The last tilting joint of a robot wrist. The body hangs in a fork, tilts ±145° about the y axis and carries the tool's rotary drive below. Datum: the wrist centre.

- Tilt reducer at y +26: spigot 92 mm, six M10 on a 70 mm circle, from -25° in 46° steps, and an 8 mm pin on the same circle at -2° (from x toward z). Its case, 108 mm across, reaches in from y +30.
- Second journal at y −44: spigot 42 mm, six M4 on 52 mm.
- Tool reducer from below, at z −105: spigot 84 mm, 16 mm long, twelve M5 on 120 mm. Above the spigot, its nose, 40 mm across, stands up the neck to z −36.
- Inside, two bevel gears about 40 mm across meet at the centre, in grease.
- The fork's bosses stand at y −46 and +57; at both ends of the tilt, the lower part enters round hollows in its root, 136 mm in diameter. In the middle, the fork's gap runs 144 mm back from the tilt axis.
- Tilt torque up to 661 N m; 68 kg hangs below.
- Splash-tight, light; 400 a year.

Two seats in line and a third at right angles, round a closed gear chamber, call for a casting. Weight here loads every axis behind, so it is A356, sand cast and aged to T6.

A barrel along the tilt axis fills the fork from y −44 to +56, with 2 and 1 mm to spare. One end is bored out to 112 mm round the reducer's case. The neck below widens to 132 mm for the tool reducer, which leaves 2 mm round it in the fork's hollows. The pad of the tool axis's zero mark stands out to x +67, and its corners would touch a hollow's wall; but it swings through the middle of the fork's gap, at most 116 mm from the tilt axis, where 143 mm are free.

The torque goes through friction: six M10 at 27 kN each, 0.12 and 35 mm give 680 N m against 661. In aluminium they need long threads, so the screws reach 20 mm deep. The pin only keeps the angle.

A 44 mm way up the neck leaves 2 mm round the tool reducer's nose and about as much round the lower bevel gear, and the 42 mm bore about 1 mm round the other. Two M8 plug holes serve the grease, and reamed 4 mm holes mark the zero positions of both axes.

Splashes reach the rim of the second journal's joint at y −44. Bare metal faces would let them creep into the 42 mm bore, which opens into the grease, and along the six M4 screws through the journal into the fork. So that face is degreased and coated with liquid gasket, round the bore and round each screw hole, before the journal is screwed on, and afresh whenever the journal has been off.

The part in FreeCAD (millimetres):

```python
"""Tilt body."""

import math

import FreeCAD as App
import Part
from FreeCAD import Vector


def polar(radius, angle, centre=(0, 0)):
    return (centre[0] + radius * math.cos(math.radians(angle)), centre[1] + radius * math.sin(math.radians(angle)))


def circle(pcd, count, first=0, centre=(0, 0), step=None):
    """A bolt circle."""
    return [polar(pcd / 2, first + k * (step or 360 / count), centre) for k in range(count)]


PITCH = {3: 0.5, 4: 0.7, 5: 0.8, 6: 1, 8: 1.25, 10: 1.5, 12: 1.75, 14: 1, 16: 2}  # ISO 261 coarse; M14 is fine
JOINT_DOWEL = (8, 16)
LEAD_IN = 0.8
PLUG_M, PLUG_L, PLUG_HEAD = 8, 8, (14, 4)  # grease plugs
ZERO_HOLE = (4, 6)  # reamed, a pair across each axis, which the mastering gauge's two pins enter
CENTRE = [(0, 0)]
REDUCER_5_OUT_D, REDUCER_5_OUT_L, REDUCER_5_CASE_D = 92, 46, 108  # cycloidal, 25N class
REDUCER_6_FLANGE_FROM, REDUCER_6_FLANGE_TO = 30, 45  # cycloidal, 25N class; its spur stage lies in its nose
J5_OUT, J5_OUT_PCD = 26, 70
J5_DOWEL = polar(J5_OUT_PCD / 2, -2)
# Screws: side, level, spots, m, length
J5_OUT_SCREWS = ("+y", J5_OUT + REDUCER_5_OUT_L - 11, circle(J5_OUT_PCD, 6, -25, step=46), 10, 55)  # at 27 kN each and a friction of 0.12 they carry 680 N m
TILT_NEAR = -44
TILT_BARREL = [(0, TILT_NEAR), (50, TILT_NEAR), (50, -1, 4), (61, 3, 2), (61, 29, 3), (72, 33, 2), (72, 56), (0, 56)]
J6_OUT = -150
TILT_FOOT = J6_OUT + REDUCER_6_FLANGE_TO
TILT_NECK = [(0, TILT_FOOT), (66, TILT_FOOT), (66, -87, 6), (55, -85), (53, -80), (43.5, -78, 3), (43.5, 0), (0, 0)]
TILT_BORE, TILT_SHAFT_WAY, J6_PILOT = 42, 44, (84, 16)
TRUNNION_JOURNAL = 30
TRUNNION_PCD = 52
TRUNNION_SCREWS = ("-y", TILT_NEAR - TRUNNION_JOURNAL, circle(TRUNNION_PCD, 6, 0), 4, 40)  # through the journal, so that the trunnion comes out with its bearing
J6_CASE_SCREWS = ("-z", J6_OUT + REDUCER_6_FLANGE_FROM + 5.5, circle(120, 12, 15), 5, 20)
X, Y, Z = Vector(1, 0, 0), Vector(0, 1, 0), Vector(0, 0, 1)


def point(side, level, spot=(0, 0)):
    """The point at that level along the side's axis; spot holds its other two coordinates."""
    k = "xyz".index(side[1])
    return Vector(*spot[:k], level, *spot[k:])


def outline(points, u, v, origin=Vector(0, 0, 0)):
    """A wire through the points, which lie along u and v; a third number rounds that corner."""
    places = [origin + u * p[0] + v * p[1] for p in points]
    corners, edges = [], []
    for k, here in enumerate(points):
        p = places[k]
        if len(here) == 2:
            corners.append([p])
            continue
        a = (places[k - 1] - p).normalize()
        b = (places[(k + 1) % len(places)] - p).normalize()
        half = math.acos(a.dot(b)) / 2
        run = here[2] / math.tan(half)
        middle = (a + b).normalize() * (here[2] / math.sin(half) - here[2])
        corners.append([p + a * run, p + middle, p + b * run])
    for corner, following in zip(corners, corners[1:] + corners[:1]):
        if len(corner) == 3:
            edges.append(Part.Arc(*corner).toShape())
        if (corner[-1] - following[0]).Length > 1e-6:
            edges.append(Part.LineSegment(corner[-1], following[0]).toShape())
    return Part.Wire(edges)


def oblong(size, radius, centre=(0, 0)):
    return [(centre[0] + a * size[0] / 2, centre[1] + b * size[1] / 2, radius) for a, b in ((-1, -1), (1, -1), (1, 1), (-1, 1))]


def turn(profile, out, axis, origin=Vector(0, 0, 0)):
    """Revolves (radius, level) points about the axis."""
    face = Part.Face(outline(profile, out, axis, origin))
    return Part.makeSolid(face.revolve(origin, axis, 360).Shells[0])


def drafted(size, radius, centre, level, length, taper):
    """An oblong boss toward +x, with draft."""
    inset = length * math.tan(math.radians(taper))
    top = (size[0] - 2 * inset, size[1] - 2 * inset)
    return Part.makeLoft([
        outline(oblong(size, radius, centre), Y, Z, Vector(level, 0, 0)),
        outline(oblong(top, radius - inset, centre), Y, Z, Vector(level + length, 0, 0)),
    ], True, True)


def cutter(kind, d, depth):
    """The (radius, level) profile of a machined feature."""
    r = d / 2
    if kind == "tap":
        core, floor = r - PITCH[d] / 2, -depth - 2 * PITCH[d]
        return [(0, 0), (r, 0), (r, -depth), (core, -depth), (core, floor), (0, floor)]
    if kind == "seat":
        return [(0, 0), (r + LEAD_IN, 0), (r, -LEAD_IN), (r, -depth), (0, -depth)]
    if kind == "pin":
        return [(0, 0), (r, 0), (r, -depth), (0, -depth - 0.57 * r)]
    if kind == "sink":
        return [(0, 0), (r, 0), (r, depth), (0, depth)]
    return [(0, 0), (r, 0), (r, -depth), (0, -depth)]


def machine(piece, cuts):
    """Takes the listed features off the piece."""
    for kind, side, level, spots, d, depth in cuts:
        out = Y if side[1] == "x" else X
        axis = point(side, int(side[0] + "1"))
        for spot in spots:
            piece = piece.cut(turn(cutter(kind, d, depth), out, axis, point(side, level, spot)))
    return piece


def takes(screws, level):
    """Tapped holes from the face at level, over 1.5 pitches deeper than the screws reach."""
    side, head_level, spots, m, length = screws
    depth = math.ceil(length - abs(head_level - level) + 1.6 * PITCH[m])
    return [("tap", side, level, spots, m, depth)]


def plug_hole(side, level, spots, depth, sunk=4):
    return [
        ("sink", side, level, spots, PLUG_HEAD[0] + 2, sunk),
        ("drill", side, level, spots, 6.8, depth),
        ("tap", side, level, spots, PLUG_M, PLUG_L + 3),
    ]


def zero_hole(side, level, spot):
    return ("pin", side, level, [spot], *ZERO_HOLE)


def dowel_hole(side, level, spot):
    return ("ream", side, level, [spot], JOINT_DOWEL[0], JOINT_DOWEL[1] / 2 + 2)


def tilt_body_skin():
    barrel = turn(TILT_BARREL, -X, Y)
    neck = turn(TILT_NECK, -X, Z)
    bosses = [
        drafted((20, 40), 8, (-24, 6), 40, 17, taper=3),  # J5 zero mark
        drafted((26, 16), 3, (0, -88), 40, 27, taper=3),  # J6 zero mark
        drafted((16, 30), 7, (20, -73), 25, 27, taper=3),  # boss on the neck
    ]
    skin = barrel.fuse(neck).removeSplitter()
    for boss in bosses:
        skin = skin.fuse(boss).removeSplitter()
    return skin


J6_PORTS = plug_hole("-x", -38, [(0, -62), (-14, 0)], 20, 14)
# Cuts: kind, side, level, spots, d, depth
TILT_CUTS = [
    ("pocket", "+y", TILT_BARREL[-1][1], CENTRE, REDUCER_5_CASE_D + 4, TILT_BARREL[-1][1] - J5_OUT - 3),
    ("seat", "+y", J5_OUT + 3, CENTRE, REDUCER_5_OUT_D, 3), *takes(J5_OUT_SCREWS, J5_OUT), dowel_hole("+y", J5_OUT, J5_DOWEL),
    ("seat", "-z", TILT_FOOT, CENTRE, J6_PILOT[0], J6_PILOT[1] + 1), *takes(J6_CASE_SCREWS, TILT_FOOT),
    ("seat", "-y", TILT_NEAR, CENTRE, TILT_BORE, 42), *takes(TRUNNION_SCREWS, TILT_NEAR), *J6_PORTS,  # liquid gasket seals the face at TILT_NEAR, round the bore and each screw hole
]
TILT_PINS = [zero_hole("-x", -TILT_BARREL[-2][0], (46, 0)), zero_hole("-x", -TILT_NECK[1][0], (0, TILT_FOOT + 6))]  # the second pairs with a dowel hole in the tool flange, which turns below the tool reducer


def tilt_body_room():
    return turn([
        (0, TILT_FOOT - 4),
        (J6_PILOT[0] / 2 - 3, TILT_FOOT - 4),
        (J6_PILOT[0] / 2 - 3, TILT_FOOT + J6_PILOT[1] - 2, 3),
        (TILT_SHAFT_WAY / 2, TILT_FOOT + J6_PILOT[1] - 2),
        (TILT_SHAFT_WAY / 2, 23, 4),
        (0, 23),
    ], X, Z)


body = tilt_body_skin().cut(tilt_body_room())
body = machine(body, TILT_CUTS + TILT_PINS)

result = body.removeSplitter()
Part.show(result)
```
